Two plastic shells meet in a seam across the low deck of a greeting robot, and children rest a foot there. This part backs both shells under the seam.

1. It stands on a flat steel sheet, on two M4 studs 58 mm to each side of the middle, right below the seam. The studs rise 10 mm.
2. The deck's underside is 63.5 mm above the sheet. A foam pad, 90 x 40 x 3 mm, lies between it and this part.
3. Load: 60 N downward at the middle.
4. Leads run from front to back below the deck and must pass.
5. Room: from 50 mm ahead of the seam to 24 mm behind it, where a circuit board begins.
6. Indoors, dry. 2,000 a year.

Leads have to pass beneath, so the support is an open arch: one strip of 2 mm DC01 steel, laser-cut and folded four times, then zinc-plated. It is 40 mm deep, centred on the seam, so each shell edge rests on 20 mm, and it stays 4 mm inside the room at the back.

The arch is 96 mm wide and 60.5 mm high, which leaves the pad its 3 mm. With 60 N at the middle of a 94 mm span, the top sees at most 60 x 94 / 4 = 1,410 N mm. Over a section modulus of 40 x 2² / 6 = 26.7 mm³ this is 53 MPa, well within mild steel.

The feet turn outward, with 4.5 mm holes for the studs, so a socket reaches the nuts from above, beside the legs.

CAD program (CadQuery, mm):

```python
"""Deck bridge. Stands on the chassis and backs both halves of the deck at their seam. Origin between its feet."""

import cadquery as cq

SHEET = 2
CHASSIS_Z = 88
M4_HOLE = 4.5
DECK_BRIDGE, DECK_BRIDGE_TOP, DECK_STUD_X = (96, 40), 150.5, 58  # under the deck's seam
CHASSIS_TOP = CHASSIS_Z + SHEET
SIDES = (1, -1)

DECK_STUDS = [(hand * DECK_STUD_X, 0) for hand in SIDES]

x, top, foot = DECK_BRIDGE[0] / 2, DECK_BRIDGE_TOP - CHASSIS_TOP, DECK_STUD_X + 8
half = [(x - SHEET, top - SHEET), (x - SHEET, 0), (foot, 0), (foot, SHEET), (x, SHEET), (x, top)]
outline = half + [(-px, pz) for px, pz in reversed(half)]


def inside_bend(edge):
    at = edge.Center()
    return abs(at.x) < foot - 1 and SHEET / 2 < at.z < top - SHEET / 2


def outside_bend(edge):
    at = edge.Center()
    return abs(at.x) < foot - 1 and not SHEET / 2 < at.z < top - SHEET / 2


bridge = cq.Workplane("XZ", origin=(0, DECK_BRIDGE[1] / 2, 0)).polyline(outline).close().extrude(DECK_BRIDGE[1])
# The inner radius of a bend is one thickness.
bridge = bridge.edges("|Y").filter(inside_bend).fillet(SHEET)
bridge = bridge.edges("|Y").filter(outside_bend).fillet(2 * SHEET)
bridge = bridge.edges("|Z and (<X or >X)").fillet(4)
bridge = bridge.cut(cq.Workplane("XY").pushPoints(DECK_STUDS).circle(M4_HOLE / 2).extrude(SHEET))

result = bridge
```
